Each motor of a quadcopter has a fixed centre that joins the arm, two ball bearings and the wound stator. Heights are from the arm's top, in mm. Four M3 screws come up 3 through the arm, 8 from the axis and 90° apart. The bearings are 4 x 9 x 4; the shaft needs them at 2.4 to 6.4 and 8.6 to 12.6, with open space beneath for its 5 mm retaining washer. The stator has an 11 bore and sits from 5 to 11; its winding fills the space beyond 6.6 radius from 3.9 upward, and its three 1.8 leads leave flat along the arm, midway between two screws. The rotor pulls up with 12.5 N, reacts with 0.15 N·m and turns at 28,000 rpm. 12,000 a year, used in dust.

At 28,000 rpm the two bearings must be in line, so both seats are bored in one chucking. That makes it a turned part, in 7075 aluminium for strength in thin walls; the foot is milled afterwards.

The seats are 8.99 mm, a 0.01 mm press on the bearings. Between them a shoulder with an 8 mm bore takes the rotor's pull from the lower bearing. The tube is 10.96 mm outside, which leaves a glue film inside the stator and almost 1 mm of wall. A 12.2 mm collar sets the stator's height.

The foot is four lugs, 5.5 mm wide, instead of a disc: that saves weight and lets the leads out between them. At 3.2 mm high, the lugs take the full 3 mm of screw and stay 0.7 mm below the winding.

The model, in CadQuery:

```python
"""Motor base."""

import math

import cadquery as cq

MOUNT_R, LUG_D, LUG_H, WEB_R, WEB_FILLET = 8, 5.5, 3.2, 6.3, 1.7  # four M3 on a 16 mm cross
TUBE_D, TUBE_TOP, COLLAR_D = 10.96, 12.6, 12.2
BEARING_D = 9
BEARING_W = 4
BEARING_SEAT = BEARING_D - 0.01
LOWER_BEARING, UPPER_BEARING, SHOULDER_BORE = 2.4, TUBE_TOP - BEARING_W, 8
STATOR_Z = 5
EDGE = 0.3


def turned(points):
    """A round piece from its half section, as radius and height."""
    return cq.Workplane("XZ").polyline(points).close().revolve(360, (0, 0, 0), (0, 1, 0))


def motor_foot():
    """Four lugs round the bearing tube."""
    foot = cq.Workplane("XY").circle(WEB_R).extrude(LUG_H)
    for angle in (0, 90):
        foot = foot.union(cq.Workplane("XY").slot2D(2 * MOUNT_R + LUG_D, LUG_D, angle).extrude(LUG_H))
    return (
        foot.edges("|Z")
        .filter(lambda e: abs(math.hypot(e.Center().x, e.Center().y) - WEB_R) < 0.01)
        .fillet(WEB_FILLET)
    )


seat, shoulder, tube = BEARING_SEAT / 2, SHOULDER_BORE / 2, TUBE_D / 2
body = turned([(0, LUG_H), (COLLAR_D / 2, LUG_H), (COLLAR_D / 2, STATOR_Z), (tube, STATOR_Z),
               (tube, TUBE_TOP - EDGE), (tube - EDGE, TUBE_TOP), (0, TUBE_TOP)])
bore = turned([(0, 0), (seat + EDGE, 0), (seat, EDGE), (seat, LOWER_BEARING + BEARING_W), (shoulder, LOWER_BEARING + BEARING_W),
               (shoulder, UPPER_BEARING), (seat, UPPER_BEARING), (seat, TUBE_TOP - EDGE), (seat + EDGE, TUBE_TOP), (0, TUBE_TOP)])

result = (
    motor_foot()
    .union(body)
    .cut(bore)
    .faces("<Z")
    .workplane(origin=(0, 0, 0))
    .polarArray(MOUNT_R, 0, 360, 4)
    .hole(2 * 1.5)
)
```
